Above a vending cart's window sits a fairground-style fascia with an illuminated sign. It opens with the door. Datum: mid-width, top edge and front face of the door frame.

- Door frame: outer faces at ±259 mm, 19 mm deep. Its two stiles, each 32 mm wide, reach the top edge; the rail between them lies 4 mm lower.
- A cornice passes 4 mm above the frame's top.
- The fascias on the cabinet's sides have their outer faces at ±267.5 mm; this one must line up with them.
- The window's trim ends 207 mm below the datum and must stay visible.
- The sign is 360 x 128 mm with 32 mm corners, bonded on, centred 79 mm below the datum and lit from behind.
- The lower edge should look like a cart's fringe.
- 120 a year, used indoors.

The fascia is a shallow box, open at the back and bottom, so the light has room and the sheet is stiff without a frame of its own. It is 1.52 mm DC01, laser-cut and folded along the top and both sides.

The top fold lies on the door frame's two stiles and is welded there. It rises only 1.5 mm above the frame, so it swings under the cornice. The sides stand at ±267.5 mm, in line with the neighbours, and the folds reach back to the frame's rear face.

The top fold alone is too weak a hold: it has 2 x 32 mm of stile, and at 200 MPa a push of about 24 N on the fringe's tips, 202 mm down, bends it for good. So each side is tied to its stile across the 7 mm gap between them: a tab, 19 mm long, is folded in from the side's lower edge, 166 mm below the datum, and welded to the stile from below. That takes two more bends and no loose piece. The tabs end 0.3 mm short of the stiles, so that the fascia slips over the frame; the weld fills that.

A push meets the tabs edgewise: 1.52 x 19² / 6 = 91 mm³ over 8.2 mm bears about 2.2 kN each. The weakest spot is now the strip under the light opening, 330 mm long and 36 mm high where two scallops meet. Taken as held at both ends, it has 36 x 1.52² / 6 = 13.9 mm³ and bends for good at 8 x 200 x 13.9 / 330 = 67 N in its middle, without the sign's help. The fringe is no handle for the door.

The lower edge has six scallops, 88 mm wide and 38 mm deep. The laser cuts them at no extra set-up. Their tips end 202 mm down, 5 mm above the window's trim. The light opening is 330 x 98 mm, which leaves 15 mm all round to bond the sign. White powder coat reflects the light.

CAD program (FreeCAD, mm):

```python
"""Front header, drawn about the cabinet's origin: floor, middle of the plan, front toward -y.
The brief's datum lies at x 0, y -216.48, z 1631.96."""

import FreeCAD as App
import Part
from FreeCAD import Vector

SKIN = 1.52
STILE = 19.05
WIDTH = 521
DEPTH = 436
X, Y = WIDTH / 2, DEPTH / 2
BEAD_Z = 1636
ROOF_Z = BEAD_Z - SKIN
POST_TOP = ROOF_Z - SKIN
STILE_Y = -Y + SKIN + STILE / 2
DOOR_Y = STILE_Y + STILE / 2  # its rear face
STILE_X = X - SKIN  # the stiles' outer faces
TIE_PLAY = 0.3  # lets the header slip over the door's frame; the weld fills it
DOOR_TOP = POST_TOP - 1
HEAD_X = X + 7
HEAD_Y = Y + 7
SCALLOPS, SCALLOP_TOP, SCALLOP_TIP = 6, 1468, 1430
SIGN_Z = 1553
SIGN_W = 360
SIGN_H = 128
SIGN_R = 32
BOTH = (-1, 1)


def flange(a, b, out, up, length, t):
    """Bends a leg up from the edge a-b of a sheet, which ends looking out and has its metal toward up."""
    section = Part.Face(Part.makePolygon([a, b, b + up * t, a + up * t, a]))
    bend = section.revolve(a + up * (2 * t), out.cross(up), 90)
    a, b = [p + (up + out) * (2 * t) for p in (a, b)]
    leg = Part.Face(Part.makePolygon([a, b, b + up * length, a + up * length, a])).extrude(out * -t)
    return [bend, leg]


Z_UP = Vector(0, 0, 1)
Z_DOWN = Vector(0, 0, -1)
AFT = Vector(0, 1, 0)
top = DOOR_TOP + SKIN

edge, pitch, bend_z = HEAD_X - 2 * SKIN, 2 * (HEAD_X - 2 * SKIN) / SCALLOPS, top - 2 * SKIN

outline = Part.makePolygon([
    Vector(edge, -HEAD_Y, SCALLOP_TOP),
    Vector(edge, -HEAD_Y, bend_z),
    Vector(-edge, -HEAD_Y, bend_z),
    Vector(-edge, -HEAD_Y, SCALLOP_TOP),
]).Edges
for k in range(SCALLOPS):
    x = -edge + k * pitch
    outline.append(Part.Arc(
        Vector(x, -HEAD_Y, SCALLOP_TOP),
        Vector(x + pitch / 2, -HEAD_Y, SCALLOP_TIP),
        Vector(x + pitch, -HEAD_Y, SCALLOP_TOP),
    ).toShape())
header = Part.Face(Part.Wire(outline)).extrude(AFT * SKIN)

sign_w, sign_h = SIGN_W - 30, SIGN_H - 30
window = Part.makeBox(sign_w, SKIN, sign_h, Vector(-sign_w / 2, -HEAD_Y, SIGN_Z - sign_h / 2))
window = window.makeFillet(SIGN_R - 15, [e for e in window.Edges if e.BoundBox.YLength > SKIN / 2])
header = header.cut(window)

flanges = []
for s in BOTH:
    flanges += flange(Vector(s * edge, -HEAD_Y, SCALLOP_TOP), Vector(s * edge, -HEAD_Y, bend_z - 2),
                      Vector(s, 0, 0), AFT, HEAD_Y + DOOR_Y - 2 * SKIN, SKIN)
    # a tab ties the side's lower edge to the stile, and is welded to it from below
    flanges += flange(Vector(s * HEAD_X, DOOR_Y - STILE, SCALLOP_TOP), Vector(s * HEAD_X, DOOR_Y, SCALLOP_TOP),
                      Z_DOWN, Vector(-s, 0, 0), HEAD_X - STILE_X - TIE_PLAY - 2 * SKIN, SKIN)
half = edge - 2
flanges += flange(Vector(-half, -HEAD_Y, bend_z), Vector(half, -HEAD_Y, bend_z),
                  Z_UP, AFT, HEAD_Y + DOOR_Y - 2 * SKIN, SKIN)

result = header.multiFuse(flanges).removeSplitter()
Part.show(result)
```
